Four cables climb inside the mast of a pallet wrapper, and they mustn't meet anything that moves. Design what covers them. Depth counts from the inner face of the mast's front wall, y to the right from its middle, z from the floor.

The cables are 11, 7, 4 and 4 across. They come in through an opening in that wall, y 13 to 41, z 584 to 656, and go on upward past z 1300.

To the left an energy chain, 26 wide and 23 deep, hangs against the same wall with its right edge at y 6. It rolls up and down with the carriage, and its straight leg reaches from z 1330 down to 489. Your part should also guide that edge, with about 2 mm of play. To the right a trolley passes at y 48, and in front a lift chain runs 24 from the wall. The mast is welded and painted as one.

I use a plain folded channel of 1.5 mm DC01 with its open side on the mast's wall, so the wall itself is the fourth side. It is stitch-welded along the outside of its right wall, and at the two ends of its left wall from inside the channel, then coated with the mast. The left wall's outside stays free of weld, because a 2 mm bead there would fill the energy chain's play.

Side by side the cables take 26 mm. The channel is 35 wide outside and 32 inside, so they lie in one row and none gets pinched. Outside it is 16 deep, which leaves 14.5 for the 11 mm cable and 8 to the lift chain in front.

Its left wall stands at y 8, 2 mm from the energy chain, and covers 16 of that chain's 23 mm depth. That is enough to keep it straight. The right wall at y 43 stays 5 from the trolley.

It runs from z 470 to 1320. That covers the opening with room to turn the cables upward, and guides the energy chain's leg down to its lowest straight point.

CAD program (build123d, mm):

```python
"""Cable duct. Its legs stand on the mast's front wall. x counts from that wall's outer face, so depth 0 lies at x = MAST_T."""

import math
from build123d import *

MAST_T = 3
CARRIER_END = (30, 26, 23)
CARRIER_Y = -7
CARRIER_PLAY = 2
DUCT_Z = (470, 1320)
DUCT_Y, DUCT_D, DUCT_T = (CARRIER_Y + CARRIER_END[1] / 2 + CARRIER_PLAY, 43), 16, 1.5


def profile(points, plane=Plane.XY):
    """A face through corners (x, y); a third number rounds the corner or, if negative, chamfers it."""
    if sum(a[0] * b[1] - a[1] * b[0] for a, b in zip(points, [*points[1:], points[0]])) < 0:
        points = points[::-1]
    corners, spots = [], [Vector(*p[:2]) for p in points]
    for k, spot in enumerate(spots):
        size = points[k][2] if len(points[k]) > 2 else 0
        back, ahead = (spots[k - 1] - spot).normalized(), (spots[(k + 1) % len(spots)] - spot).normalized()
        half = math.radians(back.get_angle(ahead)) / 2
        leg = size / math.tan(half) if size > 0 else -size
        corners.append((spot + back * leg, spot + (back + ahead).normalized() * (size / math.sin(half) - size) if size > 0 else None, spot + ahead * leg))
    edges = []
    for (start, middle, end), following in zip(corners, [*corners[1:], corners[0]]):
        if (end - start).length > 1e-6:
            edges.append(Edge.make_line(start, end) if middle is None else Edge.make_three_point_arc(start, middle, end))
        if (following[0] - end).length > 1e-6:
            edges.append(Edge.make_line(end, following[0]))
    return plane * Face(Wire(edges))


def folded(path, thickness, radius, plane=Plane.XY):
    """The section of bent sheet that lies to the left of path, with that inner radius (or one for each corner)."""
    spots, near, far = [Vector(*p) for p in path], [], []
    ways = [(b - a).normalized() for a, b in zip(spots, spots[1:])]
    for k, spot in enumerate(spots):
        before, after = ways[max(k - 1, 0)], ways[min(k, len(ways) - 1)]
        other = spot + Vector(-before.Y - after.Y, before.X + after.X) * (thickness / (1 + before.dot(after)))
        turn = before.cross(after).Z
        inner = radius[k - 1] if isinstance(radius, list) and 0 < k < len(ways) else radius
        radii = (0, 0) if abs(turn) < 1e-9 else (inner + thickness, inner) if turn > 0 else (inner, inner + thickness)
        near.append((spot.X, spot.Y, radii[0]))
        far.append((other.X, other.Y, radii[1]))
    return profile(near + far[::-1], plane)


(left, right), roof = DUCT_Y, MAST_T + DUCT_D
with BuildPart() as duct:
    extrude(folded([(MAST_T, left), (roof, left), (roof, right), (MAST_T, right)], DUCT_T, DUCT_T, Plane.XY.offset(DUCT_Z[0])), DUCT_Z[1] - DUCT_Z[0])

result = duct.part
```
